This pin joins a push rod to the two levers that drive it in a pallet truck's lift. The levers are 12 mm plates with reamed 20 mm holes, their middles 25.5 mm either side of the rod's centre. Between them sits the rod's end, with two dry, PTFE-lined bushes of 20 mm bore, each bearing over 15 mm and centred 10 mm from the middle. The rod pushes with 26 kN and swings about 30° on the pin at each of a million lifts. Fitters must be able to draw the pin out sideways. Floor dust gets there, and nobody greases it. 600 are needed a year.

Each half of the pin carries 13 kN from bush to lever over 15.5 mm, or 200 N m. On a 20 mm pin that is about 260 MPa in bending, which calls for quenched and tempered 42CrMo4. The bushes see 43 MPa.

A dry lined bush lasts only on a hard, smooth surface, so the pin is induction-hardened and ground to 19.96 mm, 0.04 under the bore.

It is plain, with a circlip groove near each end and no head, so it comes out to either side. The grooves, 19 mm in diameter and 1.3 wide, start 32 mm from the middle, 0.5 outside the levers. Beyond each is a 3 mm land to hold the clip, for 72.6 mm in all. The ends are chamfered to enter the bushes without cutting their lining.

CAD program (OpenSCAD, mm):

```openscad
// Crank pin.

$fn = 96;

PLATE = 12;  // thickness of the levers
LEVER_Y = 25.5;
CRANK_PIN_D = 20;
PLAY = 0.04;  // comes off a pin that runs in a bush
LEAD_IN = 0.5;

// The half section of a shaft from [diameter, from, to], with its ends chamfered.
module stepped(steps, edge = LEAD_IN) {
    side = [for (s = steps) each [[s[0] / 2, s[1]], [s[0] / 2, s[2]]]];
    last = len(side) - 1;
    r0 = side[0][0];
    z0 = side[0][1];
    r1 = side[last][0];
    z1 = side[last][1];
    polygon([
        [0, z0], [r0 - edge, z0], [r0, z0 + edge],
        for (k = [1 : last - 1]) side[k],
        [r1, z1 - edge], [r1 - edge, z1], [0, z1]
    ]);
}

// DIN 471
groove = 19;
width = 1.3;

grip = LEVER_Y + PLATE / 2 + 0.5;
land = 3;

d = CRANK_PIN_D - PLAY;
a = grip + width;
b = grip + width + land;

rotate_extrude()
    stepped([
        [d, -b, -a],
        [groove, -a, -grip],
        [d, -grip, grip],
        [groove, grip, a],
        [d, a, b]
    ]);
```
